This part holds the root of a spraying drone's arm between the two plates of the body. Measure x outward from the body's centre along the arm tube's axis, and z up.

- Tube: aluminium, 40 mm outside, 1.2 mm wall, starting at x = 82. A 4.2 mm hole in its top at x = 92 must fix its roll and length.
- Plates: their inner faces lie at z = -26 and +26. Both take M4 bolts at x = 92 and 145, y = ±25. The upper one also has an M4 clearance hole at x = 92, y = 0.
- Load: 144 N upward on the tube at x = 700, with vibration.
- The tube must be free of play, yet come out for repair.
- Outdoors, damp, with traces of crop chemicals.
- 8,000 a year.

The load has a long lever. Over the 53 mm between the bolt rows it becomes 144 x 555 / 53 = 1.5 kN at the inner row and about 1.65 kN at the outer. So I put a collar at each row, 11 mm wide with a 2.5 mm wall.

Each collar is slit by 1.5 mm on one side only. The slit runs through the pillars there, so the plate bolts also close the collar on the tube. The pillars opposite stay whole, and a 3 mm web joins them to carry the moment as shear along the plates. Thin cross ribs tie pillars to collars.

A boss above the inner collar takes an M4 key screw, whose end stands in the tube's hole.

At 8,000 a year this is a die casting in A380, parted through the bore's axis, with drafted pillars. The bore is cast 1.05 to 1.3 mm small, and both collars are then bored in line to 40 mm, since drafted bores would grip only at an edge. A380 holds copper and would pit in damp and crop chemicals, so after boring the casting gets a trivalent chromium conversion coat, and then paint on all but the bores. The coat is too thin to change their fit, and keeps them from corroding onto the tube, which must come out for repair.

CAD program (build123d, mm):

```python
"""Root clamp."""

import math
from build123d import *

DRAFT = 1
BORE_DRAFT = 0.6
CLEAR = {2.2: 2.5, 2.9: 3.3, 3: 3.4, 4: 4.5, 5: 5.5}  # clearance holes by screw
ARM_D = 40
CLAMP_AT, CLAMP_T, CLAMP_H, CLAMP_SLIT, CLAMP_BOLT, CLAMP_WEB, CLAMP_STOCK = (92, 145), 11, 26, 1.5, 25, 3, 1.4
CUT = Mode.SUBTRACT
ALONG_X = Plane.YZ


def lean(length, angle=DRAFT):
    return length * math.tan(math.radians(angle))


def outline(points, r=0):
    """A face inside the points, with its corners rounded."""
    turn = sum(a[0] * b[1] - a[1] * b[0] for a, b in zip(points, points[1:] + points[:1]))
    face = Face(Wire.make_polygon([(*p, 0) for p in (points if turn > 0 else points[::-1])]))
    return face.fillet_2d(r, face.vertices()) if r else face


def oblong(w, h, r=0, x=0, y=0):
    return outline([(x - w / 2, y - h / 2), (x + w / 2, y - h / 2), (x + w / 2, y + h / 2), (x - w / 2, y + h / 2)], r)


def pad(face, start, end, draft=0, plane=Plane.XY, mode=Mode.ADD):
    """Extrudes a face from one level of the plane to another; it narrows by the draft on its way."""
    solid = Solid.extrude(face, (0, 0, end - start))
    if draft:
        sides = [f for f in solid.faces() if abs(f.normal_at().Z) < 0.5]
        solid = solid.draft(sides, Plane.XY, math.copysign(1, end - start) * draft)
    add(solid.moved(plane.location * Pos(0, 0, start)), mode=mode)


def turned(profile, plane=Plane.XY, mode=Mode.ADD, arc=360, start=0):
    """Revolves a profile of (radius, height) about the plane's normal."""
    section = outline(list(profile)).moved(Rot(0, 0, start) * Plane.XZ.location)
    add(Solid.revolve(section, arc, Axis.Z).moved(plane.location), mode=mode)


def peg(d, start, end, draft=0, plane=Plane.XY, mode=Mode.ADD):
    """A round boss along the plane's normal; it narrows by the draft on its way."""
    turned([(0, start), (d / 2, start), (d / 2 - lean(abs(end - start), draft), end), (0, end)], plane, mode)


def bore(d, start, end, draft=0, plane=Plane.XY):
    """A round hole; it widens by the draft on its way."""
    peg(d, start, end, -draft, plane, CUT)


def root_clamp_casting():
    """Two slit collars between pillars that space the plates; the web between them turns the arm's moment into shear along the plates."""
    with BuildPart() as clamp:
        peg(ARM_D + 5, CLAMP_AT[0] - CLAMP_T, CLAMP_AT[1] + CLAMP_T, plane=ALONG_X)
        with BuildPart(mode=Mode.INTERSECT):
            for x in CLAMP_AT:
                for end in (-CLAMP_H, CLAMP_H):
                    pad(oblong(CLAMP_T, 2 * CLAMP_BOLT, 0, x), 0, end, DRAFT)
        for end in (-CLAMP_H, CLAMP_H):
            pad(oblong(CLAMP_AT[1] - CLAMP_AT[0], CLAMP_WEB, 0, sum(CLAMP_AT) / 2, -CLAMP_BOLT), 0, end, 1.5)
            for x in CLAMP_AT:
                pad(oblong(3, 2 * CLAMP_BOLT + 10, 0, x), 0, end, DRAFT)
                with Locations((x, -CLAMP_BOLT), (x, CLAMP_BOLT)):
                    peg(9.6, 0, end, DRAFT)
                    bore(CLEAR[4], 0, end, BORE_DRAFT)
        with Locations((CLAMP_AT[0], 0)):
            peg(9.4, ARM_D / 2, CLAMP_H, 3)  # boss of the key screw, which sets the arm's roll and length
        for x, s in zip(CLAMP_AT, (-1, 1)):
            bore(ARM_D - CLAMP_STOCK, x - s * CLAMP_T, x + s * CLAMP_T, BORE_DRAFT, ALONG_X)
            pad(oblong(2 * CLAMP_T, 20, 0, x, CLAMP_BOLT), -CLAMP_SLIT / 2, CLAMP_SLIT / 2, mode=CUT)
    return clamp.part


with BuildPart() as clamp:
    add(root_clamp_casting())
    bore(ARM_D, CLAMP_AT[0] - CLAMP_T, CLAMP_AT[1] + CLAMP_T, plane=ALONG_X)
    with Locations((CLAMP_AT[0], 0)):
        bore(4, 0, CLAMP_H)

result = clamp.part
```
